Needed: a support on the axis of a cold trap, between a pair of crossed bars and the screen above them.

The bars are copper, 3 thick, and cross at right angles with their top edges level at z = 0. They are 25 deep. The screen is 1 mm copper with a flat underside at z = 100.8 out to radius 35, and an 8.2 hole in its centre.

The support must keep the screen centred and upright while the stack is being joined, without a jig. In service it leads up to 14 W from the screen down to the bars, in vacuum, near liquid nitrogen temperature. Gas flows past, so keep it slim. One per trap, 60 traps a year.

Conduction sets the material and the thickness. A copper bar 16 across has 201 mm², and 14 W over 0.101 m costs 14 × 0.101 / (201 mm² × 400 W/m·K) = 18 K. It is faced and given its pin on the lathe.

The foot has two crossing slots, 3.2 wide and 6 deep. They straddle the bars' crossing, so the post stands upright by itself in the brazing furnace, and braze has 0.1 on each side of each bar. The slots' floors rest on the bars' top edges, which puts the upper shoulder at 100.8.

The pin is 8 across and 3 high. It centres the screen's 8.2 hole and stands 2 above the sheet, which leaves room for a fillet of braze. Its tip is chamfered 0.7 so that the screen drops on easily.

The model, in CadQuery:

```python
"""Post, pin up. Here z = 0 is its foot, 6 below the bars' top edges."""

import cadquery as cq

EDGE = 0.7
SCREEN_T = 0.8
RING_Z = 110
CAP_Z = 210
BAR_SLOT = 3.2
POST_D, POST_SLOT, POST_PIN_D, POST_PIN = 16, 6, 8, 3
BAR_Z = RING_Z - SCREEN_T
POST_Z = BAR_Z - POST_SLOT

seat = CAP_Z - POST_Z

# straddles the crossing of the bars
slots = (
    cq.Workplane("XY")
    .rect(2 * POST_D, BAR_SLOT)
    .extrude(POST_SLOT)
    .union(cq.Workplane("XY").rect(BAR_SLOT, 2 * POST_D).extrude(POST_SLOT))
)

post = (
    cq.Workplane("XY")
    .circle(POST_D / 2)
    .extrude(seat)
    .faces(">Z")
    .workplane()
    .circle(POST_PIN_D / 2)
    .extrude(POST_PIN)
    .faces(">Z")
    .edges()
    .chamfer(EDGE)
    .cut(slots)
)

result = post
```
